Design the piston of a hand-driven burette, which draws in and delivers 50 mL of acids, alkali, bleach, iodine or ethanol in a honed glass barrel of 26 mm bore. From the barrel's flat floor it must rise 96 mm and then stop against a flat roof at 116 mm, which has a 10.2 mm hole for the rack; a silicone ring with an 18 mm bore lies on the barrel's end, from 110 mm up to that roof, and the rack, 7.95 mm across, ends in an M6 stud 14 mm long. Liquid stays below the piston at up to 0.5 bar, a forced handwheel puts 450 N on it at either stop, and it is taken off the rack for steaming at 121 °C; we make 2,000 a year.

The piston must seal against every reagent without grease, so I turn it from PTFE rod. PTFE grows a lot: 12.7 x 0.00013 x 100 K = 0.17 mm in radius at steam heat. The body is therefore 25.4 mm across, 0.3 mm clear on each side, and only a narrow lip touches the glass, 0.04 mm oversize in radius.

PTFE creeps and would lose that pressure. A 2 mm groove behind the lip, open at the top, takes an O-ring of 2.5 mm cord that keeps pushing the lip outward. It sits on the dry side, so it needn't bear the reagents.

Above the 6 mm disc a 16 mm hub passes through the silicone ring and meets the roof. Its ring of contact, round a 12.4 mm recess, is 80 mm², so 450 N makes 5.6 MPa. The hub also gives depth for 14.2 mm of M6 thread below the recess. About 12 mm of the stud engages, its thread fills 7/8 of the length at 6 mm across, and 450 / (0.875 x π x 6 x 11.7) is 2.3 MPa in shear; this thread in soft PTFE is still to be tested.

At the floor the rack's shoulder pushes on the hub. On a plain hub it would bear only on the 21 mm² round the thread, where 450 N makes 21 MPa, and PTFE yields at about 10 MPa. So the recess in the hub's top, 1.8 mm deep, takes a stainless M6 washer, 12 mm across and 1.6 mm thick, which spreads the push over 81 mm² to 5.6 MPa. The washer lies 0.2 mm below the hub's top, so the PTFE meets the roof first. It is loose when the rack is off, and must be put back before the rack is screwed in.

CAD program (FreeCAD, mm):

```python
"""Piston."""

import FreeCAD as App
import Part
from FreeCAD import Vector

STUD_D = 6
STUD_PITCH = 1
TAP_DEPTH = 16
CORE_DEPTH = 17.5
BORE_R = 13
PISTON_H, PISTON_R, PISTON_HUB_R = 20, BORE_R - 0.3, 8
LIP_R, LIP_Z, LIP_TOP = BORE_R + 0.04, 4.5, 6  # the PTFE lip seals, and a dry O-ring 19 x 2.5 behind it keeps it pressed
ENERGISER_R, ENERGISER_W, ENERGISER_Z = 10.75, 2, 2.5
RECESS_D, RECESS_DEPTH = 12.4, 1.8  # for a washer M6, 12 x 1.6, under the rack's shoulder


def rod(points):
    """The half section of a solid piece with this outside."""
    points = [(0, points[0][1]), *points, (0, points[-1][1])]
    return Part.Face(Part.makePolygon([Vector(r, 0, z) for r, z in points + points[:1]]))


def hole(at, way, d, depth):
    return Part.makeCylinder(d / 2, depth, Vector(*at), Vector(*way))


def tapped(at, way, d, core, depth, core_depth):
    return [hole(at, way, d, depth), hole(at, way, core, core_depth)]


PISTON_OUT = [(PISTON_R - 0.3, 0), (PISTON_R, 0.3), (PISTON_R, LIP_Z - 1.5), (LIP_R, LIP_Z - 0.3), (LIP_R, LIP_Z + 0.3), (PISTON_R, LIP_TOP), (PISTON_HUB_R, LIP_TOP), (PISTON_HUB_R, PISTON_H)]

piston = rod(PISTON_OUT).revolve(Vector(0, 0, 0), Vector(0, 0, 1), 360)
groove = Part.makeCylinder(ENERGISER_R + ENERGISER_W / 2, LIP_TOP, Vector(0, 0, ENERGISER_Z))
groove = groove.cut(Part.makeCylinder(ENERGISER_R - ENERGISER_W / 2, LIP_TOP, Vector(0, 0, ENERGISER_Z)))
piston = piston.cut(groove)
for tool in tapped((0, 0, PISTON_H), (0, 0, -1), STUD_D, STUD_D - STUD_PITCH, TAP_DEPTH, CORE_DEPTH):
    piston = piston.cut(tool)
piston = piston.cut(hole((0, 0, PISTON_H), (0, 0, -1), RECESS_D, RECESS_DEPTH))

result = piston.removeSplitter()
Part.show(result)
```
